We need the cover that closes the tail end of a milling spindle's housing against belt dust and oil mist. The shaft turns at 6,000 rpm and nothing may rub.

Take the housing's end face as datum, plus outwards. The housing has a 95 mm bore and six M5 threads, 11 deep, on a 107 mm circle. Inside, a bearing's outer ring ends at −10 and must stay free to slide a few tenths. On the shaft turn a ring of 87.4 mm from −9 to 0, a nut of 80 mm from 0 to +16, and the pulley: a 93 mm boss from +9, then teeth from +17. The whole spindle is drawn out through a 120 mm bore, cover included. 600 a year.

With no contact allowed, the cover seals by close gaps. Its 88 mm bore runs 0.3 mm from the shaft's ring, then steps out to 93.6 mm at +8.5 to take in the pulley's boss, again with 0.3 mm. The boss enters 5 mm deep, so dust has to turn two corners.

A 94.96 mm spigot centres it in the housing. It is 8 mm long, which leaves the bearing ring 2 mm to slide. The outside is 119.8 mm, to pass the 120 mm bore. The flange is 14 mm thick and ends 3 mm short of the teeth, with the screw heads sunk in 6 mm counterbores.

It carries little load, so plain C45 does, turned with spigot and bore in one chucking and blackened against rust.

The part in build123d (millimetres):

```python
"""Rear cover.

Z is the spindle's axis and points outwards, as in the brief, but the housing's end face lies at Z = 296, not at 0.
"""

import math
from build123d import *

EDGE = 0.5
GAP = 0.3
SLIP = 0.04  # play of spigots and sliding fits
SCREW_HOLE = 5.5
COUNTERBORE_D = 9.5
COUNTERBORE_H = 6
SEAT_D = 95
RING_L, RING_BORE_D = 10, 88  # labyrinth rings and the bores that they run in
FLANGE_D = 165
BARREL_D = 120
HOUSING_END_Z = 296
COVER_END_Z = 310
BOSS_D = 93
FLOAT = 2
SCREW_CIRCLE = 107
COVER_ANGLES = range(0, 360, 60)
PULLEY_Z = 305


def plain(d, start, end, edge=EDGE):
    return [(d, start, edge), (d, end, edge)]


def chamfered(points):
    """A closed contour with its chamfers cut."""
    result = []
    for k, (d, z, *edge) in enumerate(points):
        for d1, z1, *_ in (points[k - 1], points[(k + 1) % len(points)]) if edge else ():
            share = edge[0] / math.hypot((d1 - d) / 2, z1 - z)
            result.append((d + (d1 - d) * share, z + (z1 - z) * share))
        if not edge:
            result.append((d, z))
    return result


def half_section(outside, inside, grooves=(), recesses=()):
    """The sketch that a turned piece is revolved from; grooves open outward, recesses inward."""
    with BuildSketch(Plane.XZ) as sketch:
        Polygon(*[(d / 2, z) for d, z in chamfered(inside[::-1] + outside)], align=None)
        for rim, cuts in ((FLANGE_D, grooves), (0, recesses)):
            for d, start, end in cuts:
                with Locations(((d + rim) / 4, (start + end) / 2)):
                    Rectangle(abs(rim - d) / 2, end - start, mode=Mode.SUBTRACT)
    return sketch.sketch


def rear(circle, z, angles):
    """Places on a face that looks toward the tail."""
    return [Rot(0, 0, a) * Pos(circle / 2, 0, z) for a in angles]


def counterbored(places, length):
    with Locations(*places):
        Hole(SCREW_HOLE / 2, length)
        Hole(COUNTERBORE_D / 2, COUNTERBORE_H)


COVER_Z = HOUSING_END_Z - RING_L + FLOAT
COVER_OUT = [(SEAT_D - SLIP, COVER_Z, EDGE), (SEAT_D - SLIP, HOUSING_END_Z), *plain(BARREL_D - 0.2, HOUSING_END_Z, COVER_END_Z)]
COVER_IN = [*plain(RING_BORE_D, COVER_Z, PULLEY_Z - 0.5), (BOSS_D + 2 * GAP, PULLEY_Z - 0.5), (BOSS_D + 2 * GAP, COVER_END_Z, 0.3)]

with BuildPart() as cover:
    revolve(half_section(COVER_OUT, COVER_IN), Axis.Z)
    counterbored(rear(SCREW_CIRCLE, COVER_END_Z, COVER_ANGLES), COVER_END_Z - HOUSING_END_Z)

result = cover.part
```
